Robot head, side view: a round ear stands out on each side and carries a decorative cap. Design the ear.

Distances are outward from the head's centreline, along or about the ear's axis.

- Helmet: two shells that meet on the vertical plane through the axis. Together they leave a 28.4 mm hole and, 31.1 mm out, a slot 30.7 mm across, 1.7 mm wide at the seam and narrowing to about 1.4 mm at its front and back. The slot leans 5.3 degrees and has a notch at its bottom, 4.2 mm wide, reaching 16.4 mm from the axis.
- Cap: 19.6 mm disc, lying on the ear at 41.2 mm and ending at 43.9 mm. Its 4.6 mm boss reaches 4 mm inward and takes a 2 mm screw from inside. Two tabs, 4 x 1.2 mm and 1.5 mm deep, stand 6 mm before and behind the axis.
- Load: 20 N on the cap in any direction. Neither ear nor cap may turn or come off.
- 100,000 a year.

The slot in the helmet's seam can hold the ear by itself, so I give it a full flange, 30.6 mm across and 1.5 mm thick. It overlaps the hole by 1.1 mm all round, but for a flat 8.5 mm long on one side, where it is gated: there 0.5 mm is left. A key 4 mm wide at the bottom sits in the notch and stops it turning.

Outside the helmet it is a hollow cone that narrows from 28 to 21.2 mm, with 1.5 mm walls. Strength doesn't set them: 20 N x 12.8 mm on the root's ring, about 800 mm³, is 0.3 MPa. The flange's root has only a 0.3 mm radius, since the slot grips close to it.

A socket in the end takes the cap's boss, and the screw comes up through a 2.2 mm hole. Two slots of 4.3 x 1.5 mm take the tabs, so the cap can't be twisted off its screw.

ABS, moulded with the parting on the leaning flange, which the helmet hides.

The model, in FreeCAD:

```python
"""Ear boss."""

import math
import FreeCAD as App
import Part
from FreeCAD import Vector

RIB = 1.2
BOSS_D = 4.6
CLEAR_D = 2.2
GATE_GAP = 0.6  # between the face that a piece is gated on and its seat or bore, for the vestige
CORNER_R, ROOT_R = 0.7, 0.3  # the inside corner between two walls; the root of a flange in its slot
EAR_ROOT_X = 36.3
EAR_LEAN = 5.3
EAR_R = 14
EAR_END_X = 41.2
EAR_END_R = 10.6
EAR_SUNK, EAR_FLANGE_R, EAR_FLANGE_T, EAR_LUG_R, EAR_LUG_W, EAR_WELL_X = 5.2, 15.3, 1.5, 16.3, 4, 37.2
EAR_GATE_Y = EAR_FLANGE_R - GATE_GAP
CAP_TAB_AT = 6
CAP_TAB_W = 4
CAP_TAB_PLAY = 0.15
X = Vector(1, 0, 0)
OUTWARD = App.Rotation(Vector(0, 1, 0), 90)  # turns +z to +x
LEANING = App.Rotation(Vector(0, 1, 0), -EAR_LEAN)
EAR_RIM = App.Placement(Vector(EAR_ROOT_X - EAR_SUNK, 0, 0), LEANING)


def ear_cone(inset):
    """The ear's outside along x, or with an inset its room."""
    upright = App.Rotation(Vector(1, 1, 1), 120)  # turns x to y, y to z and z to x
    leaning = LEANING * upright
    wires = []
    for x, rotation, r in ((EAR_ROOT_X - EAR_SUNK - inset, leaning, EAR_R + 0.1),
                           (EAR_ROOT_X - inset / 2, leaning, EAR_R),
                           (EAR_END_X - inset, upright, EAR_END_R + inset / 2)):
        circle = Part.Wire([Part.makeCircle(r - inset)])
        wires.append(circle.transformed(App.Placement(Vector(x, 0, 0), rotation).toMatrix()))
    return Part.makeLoft(wires, True, True)


def ear_well():
    bore = Part.makeCylinder(CLEAR_D / 2, EAR_WELL_X + 1 - 30, Vector(30, 0, 0), X)
    well = Part.makeCone(BOSS_D / 2 + 0.05, BOSS_D / 2 + 0.15, EAR_END_X + 1 - EAR_WELL_X, Vector(EAR_WELL_X, 0, 0), X)
    return bore.fuse(well)


def cap_tabs(grow, z0, z1):
    """Two tabs of the ear cap stand in slots of the ear, so that the cap can't be turned off its screw."""
    width, thickness = CAP_TAB_W + 2 * grow, RIB + 2 * grow
    tabs = []
    for y in (-CAP_TAB_AT, CAP_TAB_AT):
        tab = Part.makeBox(width, thickness, z1 - z0, Vector(-width / 2, y - thickness / 2, z0))
        tabs.append(tab.makeChamfer(0.3, [e for e in tab.Edges if abs(e.CenterOfMass.z - z0) < 1e-4]))
    return tabs


def is_flange_root(edge):
    """Whether the edge is where the ear's outside meets the top of the flange."""
    to_rim = EAR_RIM.inverse()
    centre = to_rim.multVec(edge.CenterOfMass)
    start = to_rim.multVec(edge.Vertexes[0].Point)
    return (abs(centre.x - EAR_FLANGE_T) < 1e-3 and abs(start.x - EAR_FLANGE_T) < 1e-3
            and math.hypot(start.y, start.z) < EAR_FLANGE_R - 0.6)


boss = ear_cone(0)
boss = boss.makeFillet(0.7, [e for e in boss.Edges if abs(e.CenterOfMass.x - EAR_END_X) < 1e-3])

# the flange
flange = Part.makeCone(EAR_FLANGE_R, EAR_FLANGE_R - 0.2, EAR_FLANGE_T, Vector(0, 0, 0), X)
boss = boss.fuse(flange.transformed(EAR_RIM.toMatrix())).removeSplitter()
boss = boss.makeFillet(ROOT_R, [e for e in boss.Edges if is_flange_root(e)])

# and its key
points = [(0, -EAR_LUG_R), (EAR_FLANGE_T, 0.2 - EAR_LUG_R), (EAR_FLANGE_T, -EAR_R), (0, -EAR_R)]
profile = Part.makePolygon([Vector(x, -EAR_LUG_W / 2, z) for x, z in points + points[:1]])
key = Part.Face(profile).extrude(Vector(0, EAR_LUG_W, 0))
boss = boss.fuse(key.transformed(EAR_RIM.toMatrix())).removeSplitter()

boss = boss.cut(ear_cone(1.5))

# takes the cap's boss
pillar = Part.makeCone(3.6, 3.7, EAR_END_X - 1 - (EAR_WELL_X - 1.5), Vector(EAR_WELL_X - 1.5, 0, 0), X)
boss = boss.fuse(pillar).removeSplitter()
boss = boss.makeFillet(CORNER_R, [e for e in boss.Edges if abs(e.CenterOfMass.x - (EAR_END_X - 1.5)) < 1e-3])

boss = boss.cut(ear_well())
for slot in cap_tabs(CAP_TAB_PLAY, -3, 1):
    boss = boss.cut(slot.transformed(App.Placement(Vector(EAR_END_X, 0, 0), OUTWARD).toMatrix()))

boss = boss.cut(Part.makeBox(50, 10, 50, Vector(20, EAR_GATE_Y, -25)))

result = boss.removeSplitter()
Part.show(result)
```
